Four of these close the saddles on a tricopter's tail boom: two where the boom enters the body and two under a sensor rail. At 30 aircraft a year that is 120.

Take the boom's axis as the datum. The boom is an 18 mm aluminium tube with a 3.1 mm hole on the crown line at each cap. The saddle is nylon, 38 mm wide and 10 mm long, and takes the other half of the tube. Its two M3 brass inserts, 4 mm across, are 14 mm either side of the axis, and their faces lie 0.075 mm short of the axis plane.

The cap must press the tube into the saddle by a set amount, whatever torque the fitter uses, and must keep doing so for years. It must also stop the tube turning or sliding. The worst cap is pulled off its saddle with 97 N.

Nylon would relax under a standing clamp load, so the cap is 6061, milled in outline from one side, then faced to 8 mm width and drilled in a jig. The saddle is nylon and still relaxes. Of the 600 N that the two screws put on the tube, about a third may be left after some years. That 200 N is still twice the 97 N pull.

It is a half strap, 2.5 mm thick over the crown, with two ears 6 mm thick and 37 mm wide overall. The ears stop 0.075 mm short of the axis plane. With the inserts' 0.075 mm that leaves a 0.15 mm gap when the cap first touches the tube. The screws close it, and the ears then bear on brass. From there more torque only loads the inserts, so the squeeze is fixed by the gap for as long as the brass and the ears hold.

On the plain inserts that the saddles are still drawn with, they don't hold at every torque. Round its 3.4 mm hole an ear meets only 3.5 mm² of a 4 mm insert. At 1.2 N m, usual for an M3, a screw pulls about 2000 N. The tube takes 300 N of it, and the other 1700 N would put 490 MPa on that rim, where 6061 yields at 276 MPa. The saddles' designers are therefore asked for headed inserts, 5.5 mm across the head and sunk to the same 0.075 mm. The ears cover these heads whole, which gives 14.7 mm² and 116 MPa. The screws must be class 8.8, not 12.9, and so yield at about 3200 N. That would put 200 MPa on the ears, so the screws give way first.

Fillets of 2.2 mm ease the strap into the ears, where it bends most. The 3.4 mm screw holes are 28 mm apart.

A 2.98 mm reamed hole in the crown takes a pressed 3 mm steel peg. It enters the tube's hole and holds the tube both ways, without relying on friction.

The part in build123d (millimetres):

```python
"""Rail cap."""

from functools import cache
from build123d import *

M3_CLEAR = 3.4
PIN_HOLE = 2.98
BOOM_D = 18
CLAMP_BOLT_Y = 14
SLIT = 0.15  # a cap's screws close it at 300 N each, and then bear through the cap on their inserts, which are set to a gauge in the saddle: once these have heads 5.5 across, this stop fixes the squeeze, whatever the torque
CAP_W = 37
CAP_T = 8
CAP_STRAP = 2.5
CAP_FILLET = 2.2
EAR_T = 6
Z = Vector(0, 0, 1)
SUB = Mode.SUBTRACT


def boss(at, way, d, length, mode=Mode.ADD):
    """A round boss from a point along a direction."""
    add(Solid.make_cylinder(d / 2, length, Plane(at, z_dir=way)), mode=mode)


def bore(at, way, d, depth, lead=0.0):
    """A hole from a point along a direction, with a lead-in at its mouth."""
    boss(at, way, d, depth, SUB)
    if lead:
        add(Solid.make_cone(d / 2 + lead, d / 2, lead, Plane(at, z_dir=way)), mode=SUB)


def both(points):
    """Points of the left side and their twins on the right."""
    return [(x, s * y) for x, y in points for s in (1, -1)]


@cache
def cap_outline():
    """A strap with two ears, in y and z."""
    r = BOOM_D / 2
    with BuildSketch() as outline:
        Circle(r + CAP_STRAP)
        Rectangle(CAP_W, SLIT + 2 * EAR_T)
        fillet([v for v in outline.vertices() if abs(v.X) < r + CAP_STRAP and 1 < abs(v.Y) < r], CAP_FILLET)
        fillet([v for v in outline.vertices() if abs(v.X) > CAP_W / 2 - 1], 1)
        Circle(r, mode=SUB)
        split(bisect_by=Plane.XZ.offset(SLIT / 2))
    return outline.sketch


@cache
def make_rail_cap():
    """Closes a saddle on the boom; a dowel in its crown enters a hole there and holds it against turning and sliding"""
    with BuildPart() as cap:
        extrude(Plane.YZ * cap_outline(), CAP_T / 2, both=True)
        bore((0, 0, 0), -Z, PIN_HOLE, BOOM_D)
        with Locations(*both([(0, CLAMP_BOLT_Y)])):
            Hole(M3_CLEAR / 2)
    return cap.part


result = make_rail_cap()
```
